- Joins a robot's forearm to the reducer that rolls it.
- Datum: the reducer's output face, forward positive. The output is 97 mm across, with twelve M5 threads, 9 mm deep, on a 72 mm circle.
- The forearm has a 100 mm bore, 5 mm deep, and a 6 mm dowel hole at radius 66, which is at the top when the axis is at zero. Eight M6 screws come through it from the front at radius 69, in pairs 10 degrees either side of the diagonals, and reach 11 mm past its face.
- A cable sleeve is centred by a 33 mm spigot, 6 mm long, and held by four M4 screws on a 44 mm circle.
- The reducer's case, 115 mm across, stands still and ends 3 mm behind the datum.
- A fixed ring, 86 mm in radius, ends 5 mm behind the datum. It has a notch, at the left seen from the front, for a 4 mm blade that sets the axis to zero.
- Torque 180 N m peak, tilting moment 800 N m.
- 400 a year; coolant splash.

Everything here sits on one axis, so it is turned from 6061-T6 and then drilled. Aluminium is enough if the M6 threads are long. The rim is 11.5 mm thick and tapped right through, which uses all 11 mm of the screws. At 800 N m the worst of the eight sees 4 × 800 / (8 × 0.138) = 2.9 kN.

Twelve M5 screws at about 9 kN each hold 12 × 9 × 0.15 × 36 = 583 N m by friction, against the 180 N m peak. The web under their heads is 12 mm.

A 2.5 mm recess takes the 97 mm output, and a 3 mm spigot enters the forearm's bore, so both joints are centred. A reamed hole for the dowel clocks the forearm. The back stays 2.5 mm clear of the fixed ring, but only 0.5 mm clear of the reducer's case, so the recess can't be deeper. Two 4 mm notches in the rim, a quarter turn apart, take the blade; one of them is zero.

The part in build123d (millimetres):

```python
"""J4 output flange. Z points forward and Y up; the reducer's output face, the brief's datum, is at z = 3."""

import math
from typing import NamedTuple
from build123d import *

PITCH = {3: 0.5, 4: 0.7, 5: 0.8, 6: 1.0, 8: 1.25, 10: 1.5, 16: 2.0}  # ISO 261, coarse
CLEAR = {3: 3.4, 4: 4.5, 5: 5.5, 6: 6.6, 8: 9, 10: 11}  # ISO 273, medium
WAYS = {"+X": (1, 0, 0), "-X": (-1, 0, 0), "+Y": (0, 1, 0), "-Y": (0, -1, 0), "+Z": (0, 0, 1), "-Z": (0, 0, -1)}
STOCK = 2.5  # half the height that face_off clears unless told
LEAD = 0.5  # lead-in chamfer of bores and spigots
FIT = 0.04  # play of a pilot in its bore; it comes off the shaft
RUN_OUT = 3  # pitches of drilled hole under a thread
GAUGE = 4  # the blade or pin that fits both halves of a zero mark


class Holes(NamedTuple):
    """Holes in the face that looks along `way` at `level`; points are its other two coordinates.
    kind: drill, tap, ream, bore (flat floor, with a lead-in) or spot (flat floor)."""

    way: str
    level: float
    points: list
    d: float
    depth: float
    kind: str = "drill"
    fine: float = 0
    frame: Location = Location()  # of a face that stands askew

    @property
    def pitch(self):
        return self.fine or PITCH[self.d]

    @property
    def core(self):
        return round(self.d - self.pitch, 1)

    @property
    def floor(self):
        return self.level - self.depth * sum(WAYS[self.way])

    def places(self, lift=0.0):
        return [self.frame * spot(self.way, self.level, p) * Pos(0, 0, lift) for p in self.points]


class Notch(NamedTuple):
    """Half of a zero mark: a slot for the gauge, between two points of the face that looks along `way` at `level`."""

    way: str
    level: float
    ends: list
    depth: float = 4

    @property
    def floor(self):
        return self.level - self.depth * sum(WAYS[self.way])


def spot(way, level, point=(0, 0)):
    """A place on a face, with its Z along the way that the face looks."""
    at = list(point)
    at.insert("XYZ".index(way[1]), level)
    return Location(Plane(at, x_dir=(0, 1, 0) if way[1] == "X" else (1, 0, 0), z_dir=WAYS[way]))


def polar(r, angle, centre=(0, 0)):
    return centre[0] + r * math.cos(math.radians(angle)), centre[1] + r * math.sin(math.radians(angle))


def bolt_circle(d, count, start=0.0, centre=(0, 0)):
    return [polar(d / 2, start + 360 * k / count, centre) for k in range(count)]


SEAM = 200  # z = 0 here, measured from the elbow's axis like J4_SEAT and J4_SEAL_X


class Wave(NamedTuple):
    """Closed strain wave unit with a crossed roller bearing; heights are from the flange's seat toward the output."""

    name: str
    od: float
    flange: tuple
    pcd: float
    screws: int
    m: int
    body: tuple  # diameter and end of the case on the output side
    back: tuple  # and on the input side
    output: tuple  # diameter, face
    bolts: tuple  # thread, points
    shaft: float  # the input's diameter inside the unit
    ratio: int
    grams: int


J4_WAVE = Wave("strain wave reducer, sealed, size 32 with hollow shaft, 50 to 1, 76 N m", 147, (0, 11), 132, 12, 5, (115, 24), (115, -32.5), (97, 27), (5, bolt_circle(72, 12)), 44, 50, 4360)
J4_SEAL = (30, 47, 7)
J4_SEAT = 176
J4_SEAL_X = 111
OUTPUT_R, OUTPUT_Z = 78, (0.5, 12, 15)  # the J4 output flange: back, front, spigot's top
OUTPUT_FACE = J4_SEAT + J4_WAVE.output[1] - SEAM
FOREARM_PILOT = 100
FOREARM_POINTS = [polar(69, a + b) for a in (45, 135, 225, 315) for b in (-10, 10)]
FOREARM_DOWEL = Holes("-X", OUTPUT_Z[1], [(0, 66)], 6, 10, "ream")
OUTPUT_DOWEL = Holes("+Z", OUTPUT_Z[1], FOREARM_DOWEL.points, 6, 8, "ream")
J4_OUTPUT_MARKS = [Notch("+Z", OUTPUT_Z[1], [polar(OUTPUT_R - 2, a), polar(OUTPUT_R + 3, a)], OUTPUT_Z[1]) for a in (180, 270)]  # zero, and a quarter turn
OUTPUT_HOLES = Holes("+Z", OUTPUT_Z[2], J4_WAVE.bolts[1], CLEAR[5], OUTPUT_Z[2])
OUTPUT_THREADS = Holes("+Z", OUTPUT_Z[1], FOREARM_POINTS, 6, OUTPUT_Z[1], "tap")
SLEEVE_THREADS = Holes("+Z", OUTPUT_Z[2], bolt_circle(44, 4, 45), 4, 12, "tap")
SLEEVE = (J4_SEAL[0], 25, SEAM + OUTPUT_Z[2] - J4_SEAL_X + 3, 54, 4, (33, 6), (27.2, 4.5))  # outside, bore, length, flange, its thickness, spigot, and the lip's lead-in to DIN 3760: tip, length


def plane(axis, level):
    """The sketch plane square to an axis; its coordinates are the other two, in order."""
    return {"X": Plane.YZ.offset(level), "Y": Plane.XZ.offset(-level), "Z": Plane.XY.offset(level)}[axis]


def outline(points, r=0.0):
    """A polygon whose corners are rounded by r, or by their own third number."""
    with BuildSketch(mode=Mode.PRIVATE) as shape:
        area = sum(p[0] * q[1] - p[1] * q[0] for p, q in zip(points, [*points[1:], points[0]]))
        Polygon(*[p[:2] for p in (points if area > 0 else points[::-1])], align=None)
        for p in points:
            if radius := p[2] if len(p) > 2 else r:
                fillet(shape.vertices().sort_by_distance((p[0], p[1], 0))[0], radius)
    return shape.face()


def teardrop(a, ra, b, rb):
    """Two circles and their common tangents."""
    way = math.degrees(math.atan2(b[1] - a[1], b[0] - a[0]))
    side = math.degrees(math.acos((ra - rb) / math.dist(a, b)))
    first = [polar(ra, way + t, a) for t in (side, 180, -side)]
    second = [polar(rb, way + t, b) for t in (-side, 0, side)]
    return Face(Wire([Edge.make_three_point_arc(*first), Edge.make_line(first[2], second[0]), Edge.make_three_point_arc(*second), Edge.make_line(second[2], first[0])]))


def slab(axis, start, end, face, taper=0.0, mode=Mode.ADD):
    """Extrudes a face along an axis from one level to another, with draft toward the second."""
    placed, way = plane(axis, start) * face, Vector(WAYS[("+" if end > start else "-") + axis])
    return extrude(placed if placed.normal_at().dot(way) > 0 else -placed, amount=abs(end - start), taper=taper, mode=mode)


def turned(profile, place=Location(), mode=Mode.ADD):
    """Revolves (radius, height) points about the Z of a place."""
    return revolve(place * (Plane.XZ * outline(profile)), Axis(place), mode=mode)


def cut(*patterns):
    """Drills, taps, reams, bores or spot-faces each pattern of holes."""
    tools = []
    for h in patterns:
        r, deep = h.d / 2, -h.depth
        if h.kind in ("tap", "ream"):
            core, end = (h.core / 2, deep - RUN_OUT * h.pitch) if h.kind == "tap" else (r - 0.1, deep - 1)
            profile = [(0, 0), (r, 0), (r, deep), (core, deep), (core, end), (0, end - core * math.tan(math.radians(20)))]
        elif h.kind == "bore":
            profile = [(0, 0), (r + LEAD, 0), (r, -LEAD), (r, deep), (0, deep)]
        else:
            profile = [(0, 0), (r, 0), (r, deep), (0, deep)]
        tool = Solid.revolve(Face(Wire.make_polygon([(x, 0, z) for x, z in profile])), 360, Axis.Z)
        tools += [tool.moved(place) for place in h.places()]
    add(tools, mode=Mode.SUBTRACT, clean=False)


def face_off(way, level, face, height=2 * STOCK):
    """Mills away what stands over a level, within the outline of a face."""
    slab(way[1], level, level + height * sum(WAYS[way]), face, mode=Mode.SUBTRACT)


def notch(*marks):
    for n in marks:
        face_off(n.way, n.floor, teardrop(n.ends[0], GAUGE / 2, n.ends[1], GAUGE / 2), n.depth + 1)


def output_profile():
    (back, front, top), bore, recess, spigot = OUTPUT_Z, SLEEVE[5][0] / 2, J4_WAVE.output[0] / 2, (FOREARM_PILOT - FIT) / 2
    return [(recess + LEAD, back), (OUTPUT_R, back), (OUTPUT_R, front), (spigot, front), (spigot, top - LEAD), (spigot - LEAD, top), (bore + LEAD, top), (bore, top - LEAD), (bore, OUTPUT_FACE),
            (recess, OUTPUT_FACE), (recess, back + LEAD)]


with BuildPart() as flange:
    turned(output_profile())
    cut(OUTPUT_HOLES, OUTPUT_THREADS, SLEEVE_THREADS, OUTPUT_DOWEL)
    notch(*J4_OUTPUT_MARKS)

result = flange.part
```
